- Closes a spare cable window in the side wall of an electrical cabinet. The customer takes it off to bring in more cables.
- Two windows in each cabinet, 400 pieces a year.
- Datum: the window's middle, on the wall's outer face.
- Window: 85 wide, 70 high, in 1.5 mm sheet.
- The wall has four M4 threads, 55 to each side and 28 above and below.
- Free wall around: 140 to each side, 75 above, 90 below.
- The cabinet may stand 50 wider on each side than its wall.
- Protection IP20, dry indoor air, no load but a hand's push.
- The cabinet holds 380 V mains. Its wall is earthed, and a metal cover must be earthed too.

A flat plate over the window is all this job needs. It is 140 x 110 mm, so it laps the opening by 27.5 mm at the sides and 20 mm above and below. That covers the four screw points, keeps at least 15 mm from a hole's centre to the edge and needs no seal for IP20.

The plate is 2 mm DC01. The customer can drill it for cable glands and put it back, instead of cutting the cabinet's wall. It adds only 2 mm, the washers and the screw heads to the width.

Holes of 4.5 mm let M4 screws find all four threads. The corners have an 8 mm radius, because the plate stands proud of the wall and people brush past it.

It is laser cut in one go, without bends, and powder coated like the wall. The coat insulates, so with plain screws alone the plate has no sure earth, and a damaged cable could make it live. So each M4 screw gets a toothed washer under its head, 8 mm across and 0.5 mm thick, which cuts through the coat and earths the plate by its screw. The customer must put the washers back with the plate. The screws need bare threads for this, so the wall's designer is asked to plug the four M4 threads at each window while the wall is coated. The same piece fits both windows.

The part in CadQuery (millimetres):

```python
"""Entry cover. Toothed washers under its four M4 screws cut through the powder coat, and earth it."""

import cadquery as cq

DECK_T = 2
COVER_W = 140
COVER_H = 110
COVER_PITCH = (110, 56)
CLEAR = {3: 3.4, 4: 4.5, 5: 5.5, 6: 6.6, 8: 9, 10: 11, 12: 13.5, 16: 17.5}

result = (
    cq.Workplane("XY")
    .box(COVER_W, COVER_H, DECK_T, centered=(True, True, False))
    .edges("|Z")
    .fillet(8)
    .faces(">Z")
    .workplane(origin=(0, 0, DECK_T))
    .rarray(*COVER_PITCH, 2, 2)
    .hole(CLEAR[4])
)
```
